A cart's nose has a slot through which a safety scanner looks out. This piece is the slot's floor and closes the top of the nose below it.

Take the middle of the frame's flat end plate as the datum. The nose wall's inner face runs parallel to that plate, 115 ahead of it, out to ±268. It then slants back and meets the plate's plane at ±383. Its two bends have an inner radius of 5. The ledge's top is level with the wall's upper edge.

The scanner's base is 96 wide and reaches from 8 to 92 ahead of the plate. It is fitted from below and passes up through the ledge. No working load acts here, though a hand or tool may rest on it. Indoors, dusty. We build 80 a year.

It is a flat infill, so it is laser-cut from 5 mm S235, the cheaper mild steel, since it carries nothing. Welding it to the nose wall and end plate also stiffens the wall's free upper edge.

The outline follows the wall's inner face: 766 wide at the back, 536 at the front and 115 deep. The front corners are rounded to 5 to sit in the bends.

A notch 116 wide and 98 deep, open at the back, takes the scanner. That leaves 10 mm on each side and 6 in front, enough to bring it up from below. A strip 17 wide remains ahead of the notch and keeps the ledge in one piece. The notch's inner corners have a 6 mm radius.

The upper edges are broken by 0.5 mm, because hands reach into the slot to clean the scanner. It is painted after welding.

The model, in FreeCAD:

```python
"""Nose ledge."""

import math
import FreeCAD as App
import Part
from FreeCAD import Vector

WIDTH = 780
CORNER = 120
EDGE_BREAK = 0.5  # on the cut edges that a hand meets, of pieces too large or heavy to tumble
COVER_R = 6
NOSE_T = 5
LEDGE_CUT = (116, 98)


def border(shape):
    """The edges round a piece's top."""
    top = shape.BoundBox.ZMax
    return [e for e in shape.Edges if abs(e.CenterOfMass.z - top) < 0.01]


def upright(shape):
    """The vertical edges of a plate."""
    return [e for e in shape.Edges
            if len(e.Vertexes) == 2 and abs(e.Vertexes[0].Z - e.Vertexes[1].Z) > 0.01]


def nose_line(inset):
    """The outline of a nose, `inset` inside its outer faces. Its ends lie on the end plate's plane, y = 0; ahead is -y."""
    end, knee = WIDTH / 2 - inset * math.sqrt(2), WIDTH / 2 - CORNER - inset * math.tan(math.radians(22.5))
    return [Vector(-end, 0, 0), Vector(-knee, inset - CORNER, 0), Vector(knee, inset - CORNER, 0), Vector(end, 0, 0)]


points = nose_line(NOSE_T)
ledge = Part.Face(Part.makePolygon(points + points[:1])).extrude(Vector(0, 0, NOSE_T))
knees = [e for e in upright(ledge) if e.CenterOfMass.y < -CORNER / 2]
ledge = ledge.makeFillet(NOSE_T, knees)

opening = Part.makeBox(LEDGE_CUT[0], 2 * LEDGE_CUT[1], NOSE_T, Vector(-LEDGE_CUT[0] / 2, -LEDGE_CUT[1], 0))
opening = opening.makeFillet(COVER_R, upright(opening))
ledge = ledge.cut(opening)
ledge = ledge.makeChamfer(EDGE_BREAK, border(ledge))

result = ledge
Part.show(result)
```
